- Touches a visible car trim part while air clamps hold it; must not mark it.
- Seat: a groove 24.3 mm wide, 4 mm deep and at least 36 mm long in an aluminium rest, with an M5 thread, at least 11 mm deep, near the middle of its floor.
- The part's face lies 14 mm above the groove's floor.
- Clamp force: up to 1,700 N, square to the face.
- Two of the eight stand upright, and the part slides down past their upper edge while it is loaded by hand.
- Replaced when worn, with a hex key.
- 16 a year, plus spares.

Acetal is softer than the rest, slides well and doesn't mark trim. Sixteen a year are milled from block; a mould would never pay.

The pad is 24 x 36 x 14 mm. It sits in the groove with 0.3 mm of play, so the groove stops it turning and a single M5 screw is enough. The screw's head and washer need 6 mm; the 11 mm counterbore is 7 mm deep, so steel stays 1 mm below the part.

One end has a 30° ramp, 5 mm deep. On the upright pads it leads the part in instead of catching its edge. On the flat ones it does no harm, so one pad serves all eight places. The flat that remains, less the screw hole, is about 560 mm², so 1,700 N presses with 3 MPa on average.

The model, in OpenSCAD:

```openscad
// Contact pad. Where it stands upright, its ramp is uppermost.

$fn = 96;
eps = 0.01;

CLEAR = 5.5;  // M5
COUNTERBORE = 11;
RAMP = 5;  // depth
RAMP_ANGLE = 30;  // angle to the face: it leads the trim part in
REST_W = 36;
CONTACT_W = 24;
CONTACT_T = 14;
PAD_SUNK = 7;
CORNER_R = 3;

RAMP_L = RAMP / tan(RAMP_ANGLE);
end = REST_W / 2;

// A centred rectangle with rounded corners.
module rounded(width, height, radius) {
    offset(r = radius)
        square([width - 2 * radius, height - 2 * radius], center = true);
}

// The wedge above the ramp, drawn in y, z.
module ramp_cut() {
    rotate([90, 0, 90])
        linear_extrude(CONTACT_W + 2 * eps, center = true)
            polygon([
                [end - RAMP_L - eps / tan(RAMP_ANGLE), CONTACT_T + eps],
                [end + eps, CONTACT_T - RAMP - eps * tan(RAMP_ANGLE)],
                [end + eps, CONTACT_T + eps]
            ]);
}

// A through hole with its head sunk from the top face.
module counterbored(d, depth, head, sunk) {
    translate([0, 0, -depth - eps])
        cylinder(d = d, h = depth + 2 * eps);
    translate([0, 0, -sunk])
        cylinder(d = head, h = sunk + eps);
}

difference() {
    linear_extrude(CONTACT_T)
        rounded(CONTACT_W, REST_W, CORNER_R);
    ramp_cut();
    translate([0, 0, CONTACT_T])
        counterbored(CLEAR, CONTACT_T, COUNTERBORE, PAD_SUNK);
}
```
